Inside the rear cover of a motor, this piece presses a cable's rubber bush onto the bracket so that a 100 N pull never reaches the conductors. The bush's shank is 9.2 mm wide and stands 9.4 mm above the bracket's face, with a rounded top, and runs from 28.5 to 37.1 mm from the shaft's axis; two M3 threads lie at 33.1 mm, 12.5 mm to each side of the cable. The cover's ceiling is 10.5 mm above the bracket and a sensor core ends 27 mm from the axis; the space is dry but sees some oil mist, and 3,000 are needed a year.

Height decides this part: 9.4 mm of rubber lies under a 10.5 mm ceiling. A saddle of 1 mm sheet, 9.1 mm high inside, ends at 10.1 mm and clears the cover by 0.4 mm. Sheet of 1.5 mm would touch it.

The inside is 8.6 mm wide, so the shank is squeezed by 0.3 mm on each side and on top. Inner radii of 3.7 mm follow its rounded top and don't cut into it.

Stainless 304 needs no coating. The blank is laser cut, which needs no press tool at this volume, and formed over a mandrel. It is 7.6 mm wide along the cable, which keeps it on the shank and 2.3 mm from the sensor. The feet end round about 3.4 mm holes and stand flat on the bracket, so the screws set the squeeze by metal contact and not by feel.

The model, in CadQuery:

```python
"""Cable clamp. A saddle over the bush's shank; its feet stand on z = 0, the bracket's face, and Z points away from the bracket.
Its origin lies midway between the two screws, 33.1 mm from the shaft's axis; X runs along the cable."""

import cadquery as cq

CLEAR = {3: 3.4, 4: 4.5, 5: 5.5, 6: 6.6}
CABLE_DROP = 4.8
BUSH_SQUEEZE = 0.3
BUSH_SHANK_W = 9.2
CLAMP_SPAN = 25
CLAMP_W = 7.6
CLAMP_T = 1
CLAMP_ARCH_R = 3.7
CLAMP_FOOT_R = 1

CLAMP_INSIDE = (BUSH_SHANK_W - 2 * BUSH_SQUEEZE, CABLE_DROP + BUSH_SHANK_W / 2 - BUSH_SQUEEZE)      # width and height

half, high, end = CLAMP_INSIDE[0] / 2, CLAMP_INSIDE[1], (CLAMP_SPAN + CLAMP_W) / 2
foot = CLAMP_FOOT_R + CLAMP_T

saddle = (
    cq.Workplane("YZ")
    .moveTo(0, high)
    .lineTo(half - CLAMP_ARCH_R, high)
    .tangentArcPoint((half, high - CLAMP_ARCH_R), relative=False)
    .lineTo(half, foot)
    .tangentArcPoint((half + foot, 0), relative=False)
    .lineTo(end, 0)
    .lineTo(end, CLAMP_T)
    .lineTo(half + foot, CLAMP_T)
    .tangentArcPoint((half + CLAMP_T, foot), relative=False)
    .lineTo(half + CLAMP_T, high - CLAMP_ARCH_R)
    .tangentArcPoint((half - CLAMP_ARCH_R, high + CLAMP_T), relative=False)
    .lineTo(0, high + CLAMP_T)
    .close()
    .extrude(CLAMP_W / 2, both=True)
    .mirror("XZ", union=True)
)

outline = (
    cq.Workplane("XY")
    .slot2D(CLAMP_SPAN + CLAMP_W, CLAMP_W, 90)
    .pushPoints([(0, -CLAMP_SPAN / 2), (0, CLAMP_SPAN / 2)])
    .circle(CLEAR[3] / 2)
    .extrude(high + CLAMP_T)
)

result = saddle.intersect(outline, clean=True)
```
